We need the block that holds up the work under a stapling head and carries a hardened insert that bends the staple legs.

Measure from the centre of the base plate it stands on. That plate is 110 mm long, 180 mm wide and 4 mm thick. It has countersunk holes for M4 x 12 screws from below, at 35 mm fore and aft and 14 mm to each side. The work surface lies 19 mm above the plate.

The staple axis is 70 mm ahead of the centre. The insert there is 15.94 mm long fore and aft, 49 mm wide and 8 mm thick, sits flush, and has two M4 x 16 countersunk screws 17 mm to each side. The head's flat underside ends 26.6 mm ahead of the staple axis. The block, which is shifted up to 2 mm in setting, must not pass that line, or a finger could be caught. Clamp load 820 N on the insert. Ten a year.

The load stands 15 mm ahead of the base plate's front edge, so the block must be stiff there. C45 flat bar, milled in two set-ups, gives a block 144 x 50 x 19 mm. Even if it carried the whole moment about the plate's centre alone, the stress would be 820 x 70 / (50 x 19² / 6) = 19 N/mm².

The front ends 22 mm ahead of the staple axis. With 2 mm of setting it is still 2.6 mm short of the head's edge.

A slot 16 mm wide and 8 mm deep crosses the block and leaves 11 mm of steel under the insert, enough for its M4 threads. The four threads for the base are blind, 9 mm deep. The outer edges are broken by 0.5 mm because panels slide over them. The slot, cut after them, would leave two sharp edges in the work surface, and panels slide over those too: they are broken by 0.2 mm.

The model, in build123d:

```python
"""Anvil block."""

from collections import namedtuple
from build123d import *

TOOL_X = -70
ANVIL_FRONT, ANVIL_REAR, ANVIL_W, ANVIL_H = -92, 52, 50, 19
CLINCHER_L, CLINCHER_T = 16, 8  # hardened insert
SLOT_EDGE = 0.2  # breaks the upper edges of the insert's slot, for panels slide over them
EDGE, CORNER = 0.5, 1.5  # broken edges and rounded corners of milled pieces
G18, G14 = 9.73, 13.16  # pipe threads 1/8 and 1/4: parallel ports to ISO 228, for taper studs with sealant
PITCH = {2.5: 0.45, 3: 0.5, 4: 0.7, 5: 0.8, 6: 1, 8: 1.25, 10: 1.5, 12: 1.75, G18: 0.907, G14: 1.337}
POINT = 0.3  # a drill's point, in diameters
UP = (0, 0, 1)
DOWN = (0, 0, -1)
Holes = namedtuple("Holes", "kind at way d depth through pitch recess sink", defaults=(True, 0, None, 0))


def tapped(at, way, m, depth, through=True, pitch=None):
    return Holes("tap", at, way, m, depth, through, pitch or PITCH[m])


def core_d(holes):
    """The stock drill that goes before a tap or a reamer."""
    return round((holes.d - (holes.pitch or 0.2)) * 10 + 0.01) / 10


def drill_depth(holes):
    """How deep the full diameter of that drill goes."""
    return holes.depth + (0 if holes.through else {"tap": 3 * holes.pitch, "ream": 1}.get(holes.kind, 0))


def pattern(a, b):
    """The corners of a rectangle a x b about the origin."""
    return [(i * a / 2, j * b / 2) for i in (-1, 1) for j in (-1, 1)]


def pair(a):
    return (-a / 2, a / 2)


def sink(*sets):
    """Cuts sets of holes into the part that is being built."""
    for h in sets:
        r = h.d / 2
        if h.recess:
            side = [(h.recess[0] / 2, 0), (h.recess[0] / 2, h.recess[1]), (r, h.recess[1])]
        else:
            side = [(h.sink / 2, 0), (r, h.sink / 2 - r)] if h.sink else [(r, 0)]
        side.append((r, h.depth))
        if h.through or h.kind == "seat":
            side.append((0, h.depth))
        elif h.kind == "drill":
            side.append((0, h.depth + POINT * h.d))
        else:
            core, deep = core_d(h), drill_depth(h)
            side += [(core / 2, h.depth), (core / 2, deep), (0, deep + POINT * core)]
        tool = Solid.revolve(Face(Wire.make_polygon([(x, 0, z) for x, z in [(0, 0), *side]])), 360, Axis.Z)
        with Locations(*[Plane(p, z_dir=h.way) for p in h.at]):
            add(tool, mode=Mode.SUBTRACT)


def outline(corners, plane=Plane.XY):
    """A sketch through corners (x, y) or (x, y, radius)."""
    with BuildSketch(plane) as sketch:
        Polygon(*[c[:2] for c in corners], align=None)
        for x, y, r in [c for c in corners if len(c) > 2 and c[2]]:
            fillet(sketch.vertices().sort_by_distance((x, y, 0))[0], r)
    return sketch.sketch


def rectangle(x0, x1, y0, y1, r=0):
    return [(x0, y0, r), (x1, y0, r), (x1, y1, r), (x0, y1, r)]


def prism(corners, start, end, plane=Plane.XY, mode=Mode.ADD):
    """Extrudes an outline along the plane's normal."""
    extrude(outline(corners, plane.offset(start)), end - start, dir=plane.z_dir, mode=mode)


def block(xs, ys, zs, r=0, mode=Mode.ADD):
    prism(rectangle(*xs, *ys, r), *zs, mode=mode)


def break_edges(part, axis, size=EDGE):
    """Chamfers the rims of the two outer faces across the axis."""
    faces = part.faces().filter_by(axis).sort_by(axis)
    chamfer([*faces[0].outer_wire().edges(), *faces[-1].outer_wire().edges()], size)


ANVIL_SCREWS, CLINCHER_SCREWS = pattern(70, 28), pair(34)
ANVIL_BLOCK_OUTLINE = rectangle(ANVIL_FRONT, ANVIL_REAR, *pair(ANVIL_W), CORNER)
ANVIL_BLOCK_HOLES = dict(
    base=tapped([(x, y, 0) for x, y in ANVIL_SCREWS], UP, 4, 9, through=False),
    clincher=tapped([(TOOL_X, y, ANVIL_H - CLINCHER_T) for y in CLINCHER_SCREWS], DOWN, 4, ANVIL_H - CLINCHER_T))

with BuildPart() as part:
    prism(ANVIL_BLOCK_OUTLINE, 0, ANVIL_H)
    break_edges(part, Axis.Z)
    block([TOOL_X + x for x in pair(CLINCHER_L)], pair(ANVIL_W), (ANVIL_H - CLINCHER_T, ANVIL_H), mode=Mode.SUBTRACT)
    chamfer(part.edges().filter_by(Axis.Y).group_by(Axis.Z)[-1].filter_by(lambda e: abs(e.center().X - TOOL_X) < CLINCHER_L), SLOT_EDGE)
    sink(*ANVIL_BLOCK_HOLES.values())

result = part.part
```
